The spring barrel that balances a robot's arm has a service opening in its rear cap. This part closes it.

- Cap: a flat round face of Ø118, inside a rounded edge, with a Ø70 opening in the middle.
- Four M10 threads on Ø94, at 45° to the axes, right through the cap's 15 mm wall. For service the cover comes off, and long jacking screws go into the same threads.
- Behind the opening, the end of the spring rod comes to 5 mm from the plane of the face and draws back by 166 mm as the arm moves. The air behind it must be able to breathe.
- It keeps out chips and fingers; there is no pressure and no load.
- Indoor factory air, some splashing. 1,500 a year.

With no load and a rod end only 5 mm behind the face, the cover can be flat and nothing more: a disc laser-cut from 3 mm S235, tumbled and powder-coated.

It is Ø116, 1 mm a side smaller than the cap's flat face, so its edge does not overhang. Four Ø11 holes on Ø94 match the threads that are there for the jacking screws. Using these again saves a second set of holes in the cap, and whoever takes the cover off has the right threads in front of him.

A Ø6 hole in the middle lets the air in and out as the rod moves. It is too small for a finger.

The model, in FreeCAD:

```python
"""Balancer cover."""

import math
import FreeCAD as App
import Part
from FreeCAD import Vector

CLEAR = {3: 3.4, 4: 4.5, 5: 5.5, 6: 6.6, 8: 9, 10: 11, 12: 13.5, 16: 17.5}


def polar(radius, angle, about=(0, 0)):
    return about[0] + radius * math.cos(math.radians(angle)), about[1] + radius * math.sin(math.radians(angle))


def circle_of(count, d, start=0, about=(0, 0)):
    return [polar(d / 2, start + 360 * k / count, about) for k in range(count)]


JACKING_HOLES = (10, circle_of(4, 94, 45))  # cover and jacking screws: diameter, places
BALANCER_COVER = (116, 6, 3)  # diameter, vent, thickness


def pierced_ring(outer, bore, thickness, hole, at):
    part = Part.makeCylinder(outer / 2, thickness)
    part = part.cut(Part.makeCylinder(bore / 2, thickness))
    for x, y in at:
        part = part.cut(Part.makeCylinder(hole / 2, thickness, Vector(x, y, 0)))
    return part


screw, places = JACKING_HOLES
result = pierced_ring(*BALANCER_COVER, CLEAR[screw], places)
Part.show(result)
```
